A robot's tool shaft runs through two nuts, one above the other. This part holds the upper one in line with the lower. Datum: its seat on the arm, z = 0; the elbow lies at 180°.

- Arm: 74 mm bore; five M3 screws from below on a 68 mm circle, at 0°, ±55° and ±110°.
- Upper nut, hanging: flange 54 mm against a face at z = 66.5, body 42 mm reaching 11 above it, six M3 on 48 mm; its 31.5 mm sleeve turns and ends at z = 97.5.
- Inside, a pulley with belt, 59 mm across. That belt, at z 9 to 24, and a narrower one at z 48.5 to 57.5 leave toward the elbow. The wider is 49 mm across at a radius of 31 mm. Between them, at z 34.5 to 45.5, another wheel with belt, 59 mm across and centred 58 mm toward the elbow, reaches in to 28.5 mm from the shaft's axis.
- On top: urethane buffer 30 x 18 x 20, underside at z = 104; 2.7 kN down when the shaft overruns.
- 300 a year.

The two nuts share one shaft, so the upper seat must be true to the foot. I let the nut in from below. Its 42 mm seat and the 73.92 mm spigot are then turned in one chucking, from 6061.

The lower part is a shell of 62 mm bore with a 6 mm wall, which clears the belt by 1.5 mm. A window 54 mm wide, open at the foot, lets both belts out with 1.1 mm to spare at each edge of the wider one, where that passes the wall's inner corners. The wheel between them stays 13 mm clear of the wall. All five screws lie outside the window.

Above the nut a 46 mm neck clears the turning sleeve and ends in a cup 3 mm deep. The cup is 0.5 mm smaller than the buffer, and so grips it. Its floor is 4.5 thick. With 2.7 kN acting 5 mm inside the neck's wall, it bends at about 37 MPa.

CAD program (OpenSCAD, mm):

```openscad
/* Nut housing. */

$fn = 96;
eps = 0.01;

STROKE = 150;
STROKE_UP = 12;
OVERTRAVEL = 7;
SCREW = 3;
PITCH = 0.5;
TAP_DRILL = 2.5;
LEAD = 0.5;
WIDE_SLIP = 0.08;
NOSE_SEAT = 15;
SHAFT_L = 364;
SHAFT_DROP = 72;
UPPER_COLLAR_T = 8;
NUT_BODY = 42;
NUT_FLANGE_T = 4;
NUT_RING_L = 15;
NUT_PCD = 48;
NUT_END_L = 3;
SCREW_NUT_L = 38;
HOUSING_D = 74;
HOUSING_BORE = 62;
HOUSING_ROOF_T = 15.5;
HOUSING_NECK = 46;
HOUSING_NECK_BORE = 34;
HOUSING_WINDOW = 54;
HOUSING_WINDOW_R = 6;
HOUSING_PCD = 68;
HOUSING_ANGLES = [0, 55, 110, 250, 305];
// takes the 9 J of a full-speed descent in 7 mm, with 2.7 kN
LIFT_BUFFER_D = 30;
LIFT_BUFFER_BORE = 18;
LIFT_BUFFER_H = 20;
LIFT_BUFFER_SINK = 3;
BUFFER_GRIP = 0.5;  // the buffer's seat is smaller than the buffer by this much
LIFT_BELT_W = 9;
LIFT_BELT_Z = 63.5;
PULLEY_RECESS = 2;
SCREW_PULLEY_HUB = 3;

SCREW_NUT_Z = LIFT_BELT_Z + LIFT_BELT_W + 1 + SCREW_PULLEY_HUB + NUT_FLANGE_T + NUT_END_L - PULLEY_RECESS;
HOUSING_ROOF = SCREW_NUT_Z - NOSE_SEAT;
HOUSING_SEAT_TOP = HOUSING_ROOF + NUT_RING_L - NUT_FLANGE_T + LEAD;
HOUSING_NECK_TOP = HOUSING_ROOF + SCREW_NUT_L - NUT_FLANGE_T - NUT_END_L + 2;
LIFT_BUFFER_Z = SHAFT_L - SHAFT_DROP - UPPER_COLLAR_T + STROKE_UP - STROKE - OVERTRAVEL - LIFT_BUFFER_H;
HOUSING_H = LIFT_BUFFER_Z + LIFT_BUFFER_SINK - NOSE_SEAT;

// How much deeper than its thread a blind hole is drilled.
run_out = min(3 * PITCH, 4);

// A tapped blind hole that goes up from z = 0.
module tapped(depth) {
    core = TAP_DRILL / 2;
    floor_z = depth + run_out;
    rotate_extrude()
        polygon([
            [0, -eps], [SCREW / 2, -eps], [SCREW / 2, depth],
            [core, depth], [core, floor_z], [0, floor_z + core * tan(20)]
        ]);
}

// The screw nut goes in from the foot, so that its seat and the foot's spigot
// are cut in one chucking; the neck carries the buffer.
module nut_housing_profile() {
    r = (HOUSING_D - WIDE_SLIP) / 2;
    bore = HOUSING_BORE / 2;
    seat = NUT_BODY / 2;
    eaves = HOUSING_ROOF + HOUSING_ROOF_T;
    neck = HOUSING_NECK / 2;
    cup = (LIFT_BUFFER_D - BUFFER_GRIP) / 2;
    floor_z = HOUSING_H - LIFT_BUFFER_SINK;
    hole = LIFT_BUFFER_BORE / 2;
    polygon([
        [bore, 0], [r - LEAD, 0], [r, LEAD],
        [r, eaves - LEAD], [r - LEAD, eaves], [neck, eaves],
        [neck, HOUSING_H - LEAD], [neck - LEAD, HOUSING_H],
        [cup + LEAD, HOUSING_H], [cup, HOUSING_H - LEAD],
        [cup, floor_z], [hole, floor_z], [hole, HOUSING_NECK_TOP],
        [HOUSING_NECK_BORE / 2, HOUSING_NECK_TOP],
        [HOUSING_NECK_BORE / 2, HOUSING_SEAT_TOP],
        [seat, HOUSING_SEAT_TOP], [seat, HOUSING_ROOF + LEAD],
        [seat + LEAD, HOUSING_ROOF], [bore, HOUSING_ROOF]
    ]);
}

difference() {
    rotate_extrude($fn = 192)
        nut_housing_profile();

    // the belts' window, open at the foot
    rotate([0, -90, 0])
        linear_extrude(HOUSING_D)
            offset(r = HOUSING_WINDOW_R)
                square([2 * (HOUSING_ROOF - 1) - 2 * HOUSING_WINDOW_R,
                        HOUSING_WINDOW - 2 * HOUSING_WINDOW_R], center = true);

    // screws in the foot
    for (a = HOUSING_ANGLES)
        rotate([0, 0, a])
            translate([HOUSING_PCD / 2, 0, 0])
                tapped(10);

    // the screw nut's screws, in the roof
    for (k = [0:5])
        rotate([0, 0, 60 * k])
            translate([NUT_PCD / 2, 0, HOUSING_ROOF])
                tapped(7.5);
}
```
